The tilt of a grinder's wheelhead is read by eye, to a fraction of a degree, on a fixed arc-shaped scale below the head, and this part is the mark that moves over it. The scale's upper edge has a radius of 190.5 mm about the tilt axis, with lines 0.3 mm wide at every degree, and its face stands 1.6 mm in front of the head's painted iron front, which is flat there and clear for 32 mm above the scale, where a recess for the tilt's clamp nut opens in it. The mark is set once, at assembly, with the spindle level; it sees grinding dust and wiping, and 200 are needed a year.

A degree at 190 mm radius is 3.3 mm long, so an engraved line 0.3 mm wide, like the scale's own, can be read to about a quarter of a degree.

The plate is 1 mm thick. That brings its face to within 0.6 mm of the scale's, so looking from one side hardly shifts the reading.

It is 16 mm wide and 14 mm high, enough to hold and glue straight. Its lower end narrows to a 4 mm tip, which leads the eye to the line. The line starts at the very edge of the tip and runs up 7 mm.

Having no holes, it can be slid to the scale's zero before the glue sets.

One laser engraves and cuts it from aluminium sheet. Anodising protects it against dust and wiping.

CAD program (build123d, mm):

```python
"""Tilt pointer."""

from build123d import *

POINTER_T = 1
POINTER_TICK = (1, 7)
TILT_POINTER = (16, 14)
ADD = Mode.ADD
CUT = Mode.SUBTRACT
WAYS = {"+x": (1, 0, 0), "-x": (-1, 0, 0), "+y": (0, 1, 0), "-y": (0, -1, 0), "+z": (0, 0, 1), "-z": (0, 0, -1)}


def span(size):
    """From and to: given as a pair, or as one length about zero."""
    return tuple(sorted(size)) if isinstance(size, tuple) else (-size / 2, size / 2)


def outline(points):
    """A polygon; a third number rounds that corner, or chamfers it if it is negative."""
    with BuildSketch(mode=Mode.PRIVATE) as sketch:
        Polygon(*[p[:2] for p in points], align=None)
        for u, v, size in (p for p in points if any(p[2:])):
            (fillet if size > 0 else chamfer)(sketch.vertices().sort_by_distance((u, v, 0))[0], abs(size))
    return sketch.sketch


def mirrored(half, middle=0):
    """The corners of a symmetric outline, from those of one half."""
    return [(middle + s * u, *rest) for s in (1, -1) for u, *rest in half[::s]]


def oblong(u, v, radius=0):
    (u0, u1), (v0, v1) = span(u), span(v)
    return outline([(*p, radius) for p in ((u0, v0), (u1, v0), (u1, v1), (u0, v1))])


def across(axis, level):
    """Where a sketch lies: it is drawn in (y, z) for x, (x, z) for y and (x, y) for z."""
    return {"x": Plane.YZ.offset(level), "y": Plane.XZ.offset(-level), "z": Plane.XY.offset(level)}[axis].location


def prism(axis, sketch, along, mode=ADD):
    """Extrudes a sketch or polygon along an axis."""
    start, end = span(along)
    extrude(across(axis, start) * (outline(sketch) if isinstance(sketch, list) else sketch), amount=end - start, dir=WAYS["+" + axis], mode=mode)


def block(x, y, z, mode=ADD, radius=0):
    prism("z", oblong(x, y, radius), z, mode)


def tilt_pointer_blank():
    """The origin is on its tip."""
    width, height = TILT_POINTER
    with BuildPart() as blank:
        prism("z", mirrored([(2, 0), (width / 2, 6), (width / 2, height, 2)]), (0, POINTER_T))
    return blank.part


with BuildPart() as pointer:
    add(tilt_pointer_blank())
    block(0.3, (0, POINTER_TICK[1]), (POINTER_T - 0.3, POINTER_T), CUT)

result = pointer.part
```
